- Base under a small post on a press cell's table; eight a year.
- Two kinds of post are welded on its middle: a square tube of 60, and a flat bar of 72 x 25.
- The table has four M10 threads at ±44 both ways from the post's axis. Cap screws go in from above, with heads 16 across.
- Worst load: an axle bumps the flat post 425 above the foot, taken as 500 N across the bar's thin side.
- Indoors, with some oil; painted with its post.

One plate serves both posts, so there is only one drawing and one hole pattern in the table.

It is 110 x 110 x 20 in S235, laser-cut with 5 mm corners, and its four 11 mm holes are drilled. The bump makes 500 N x 445 mm = 223 N m at the table. Two screws, 99 mm from the far edge, hold it with about 1.1 kN each, which is little for M10. The plate bends over the 31 mm between bar and screws at about 10 MPa.

So the 20 mm isn't needed for strength. It keeps the plate stiff under a tall post and gives the weld a heavy base. Screws in the corners leave about 17 mm between their heads and the square tube, enough for the weld bead and a key.

CAD program (CadQuery, mm):

```python
"""Post foot."""

import cadquery as cq

POST_PLATE_T, POST_FOOT_W = 20, 110
POST_FOOT_SCREWS = [(x, y) for x in (-44, 44) for y in (-44, 44)]
CLEARANCE = {4: 4.5, 5: 5.5, 6: 6.6, 8: 9, 10: 11, 12: 13.5}

foot = (
    cq.Workplane("XY")
    .box(POST_FOOT_W, POST_FOOT_W, POST_PLATE_T, centered=(True, True, False))
    .edges("|Z")
    .fillet(5)
    .faces(">Z")
    .workplane(origin=(0, 0, POST_PLATE_T))
    .pushPoints(POST_FOOT_SCREWS)
    .hole(CLEARANCE[10])
)

result = foot
```
